Design the piece that joins a prosthetic foot's spring blade to the ankle's alignment pyramid. Take the middle of the pyramid's seat as datum, toes forward.

The pyramid sits on top with a flange 42 mm across and a spigot 18 mm across and 2.5 long. A 5 mm dowel, 14.5 in front, enters 6 mm. Four M5 screws at ±12 sideways and ±8.5 fore and aft reach 10.8 mm down. It is a right foot: for toe-out, this whole pattern is turned 12° against the foot, anticlockwise seen from above.

The blade stands upright, 54 wide, with its front face 31 mm behind the datum. Two M8 bolts come through it from behind, 10 and 32 mm below the seat, and reach 12 mm past that face.

The wearer weighs 125 kg. At toe-off the weight acts 129 mm ahead: 158 N m, at every step. Expect sweat and rain. We need 300 a year, as light as possible.

The block has to turn a horizontal seat into an upright one and carry the toe-off load between them. I mill it from 7075 and anodise it black; at 300 a year a forging die wouldn't pay.

From the side it is an angle: a nose 15 mm deep under the pyramid, and a rear leg 20 thick and 42 deep against the blade. A 16 mm radius joins them, where the bending is highest. The leg's depth sets the bolt force. At toe-off the wearer's 1,226 N acts 160 mm ahead of the blade's face, which makes 196 N m there. The blade's top pulls away about the leg's lower edge, 32 mm from the upper bolt, so that bolt sees less than 196 / 0.032 = 6.1 kN. The M8 threads are 14.5 deep for the 12 mm that enter.

The width of 54 matches the blade, and the front is round, at 27 mm radius. The pyramid's holes are cut at 12°, so the toe-out needs no setting. A 15 mm hole through the middle and two 16 mm pockets, drilled 33 up the leg beside the bolts, take out weight.

The part in CadQuery (millimetres):

```python
"""Foot block, right. The middle of the pyramid's seat lies at (0, 0, 167); the toes point to -y, and z runs up."""

import cadquery as cq

SIDES = (1, -1)
BLOCK_TOP = 167
TOE_OUT = 12
SPIGOT_D = 18
SPIGOT_ROOM = 2.8
SEAT_RELIEF = (26, 0.3)  # diameter and depth: the seat bears on its rim
HOST_HOLLOW = (15, 11.5)
DRAW_BOLTS = [(x * 12, y * 8.5) for x in SIDES for y in SIDES]
DRAW_D = 5
DRAW_CORE = 4.2
DRAW_HOLE = 5.3
DRAW_FREE, DRAW_TAP, DRAW_DRILL = 2, 12.1, 13.4  # depths in the host
DOWEL = (5, 10)
DOWEL_AT = -14.5
DOWEL_OUT = 4
DOWEL_SEAT = 4.97
BLADE_W = 54
BLADE_T = 10
BLADE_BACK = 41
BLOCK_NOSE, BLOCK_DEEP, BLOCK_LEG, BLOCK_BLEND, BLOCK_ROUND = 15, 42, 20, 16, 2
BOLT_THREAD_L = 14.5
BLOCK_BOLTS = (BLOCK_TOP - 10, BLOCK_TOP - 32)
BLOCK_POCKET_D, BLOCK_POCKET, BLOCK_POCKET_DEEP = 16, (16.5, 21), 33  # two, drilled up the leg


def rod(d, depth, at=(0, 0)):
    """A round cutter down from z = 0."""
    return cq.Workplane("XY").pushPoints([at]).circle(d / 2).extrude(-depth)


def drilled(d, depth):
    """A blind hole down from z = 0 that ends in the drill's point."""
    return (
        cq.Workplane("XZ")
        .polyline([(0, 0), (d / 2, 0), (d / 2, -depth), (0, -depth - 0.3 * d)])
        .close()
        .revolve(360, (0, 0, 0), (0, 1, 0))
    )


def pyramid_seat():
    """Recess, tapped holes and dowel hole under a pyramid; the origin is the middle of its seat, z outward."""
    holes = [rod(*SEAT_RELIEF), rod(SPIGOT_D, SPIGOT_ROOM)]
    for x, y in DRAW_BOLTS:
        holes += [
            drilled(DRAW_CORE, DRAW_DRILL).translate((x, y, 0)),
            rod(DRAW_D, DRAW_TAP, (x, y)),
            rod(DRAW_HOLE, DRAW_FREE, (x, y)),
        ]
    holes.append(drilled(DOWEL_SEAT, DOWEL[1] - DOWEL_OUT + 1).translate((0, DOWEL_AT, 0)))
    return holes


r, back = BLADE_W / 2, BLADE_BACK - BLADE_T
piece = (
    cq.Workplane("XY", origin=(0, 0, BLOCK_TOP))
    .moveTo(-r, 0)
    .threePointArc((0, -r), (r, 0))
    .lineTo(r, back)
    .lineTo(-r, back)
    .close()
    .extrude(-BLOCK_DEEP)
    .faces(">Z")
    .edges("not >Y")
    .fillet(BLOCK_ROUND)
)

# room under the nose, blended into the leg
under = (
    cq.Workplane("XY")
    .box(BLADE_W, BLADE_W, BLOCK_DEEP, centered=(True, False, False))
    .edges(">Y and >Z")
    .fillet(BLOCK_BLEND)
    .translate((0, back - BLOCK_LEG - BLADE_W, BLOCK_TOP - BLOCK_NOSE - BLOCK_DEEP))
)
piece = piece.cut(under)

# the pyramid stands square to the knee, and the toes point outward
seat_holes = pyramid_seat()
seat_holes.append(rod(HOST_HOLLOW[0], BLOCK_DEEP))
seat_holes += [rod(DRAW_CORE, BLOCK_DEEP, at) for at in DRAW_BOLTS if at[1] < 0]
for hole in seat_holes:
    piece = piece.cut(hole.rotate((0, 0, 0), (0, 0, 1), TOE_OUT).translate((0, 0, BLOCK_TOP)))

pocket = drilled(BLOCK_POCKET_D, BLOCK_POCKET_DEEP).rotate((0, 0, 0), (1, 0, 0), 180)
for side in SIDES:
    piece = piece.cut(pocket.translate((side * BLOCK_POCKET[0], BLOCK_POCKET[1], BLOCK_TOP - BLOCK_DEEP)))

for z in BLOCK_BOLTS:
    for d, depth in ((8, BOLT_THREAD_L), (6.8, BOLT_THREAD_L + 2)):
        piece = piece.cut(cq.Workplane("XZ", origin=(0, back, z)).circle(d / 2).extrude(depth))

result = piece
```
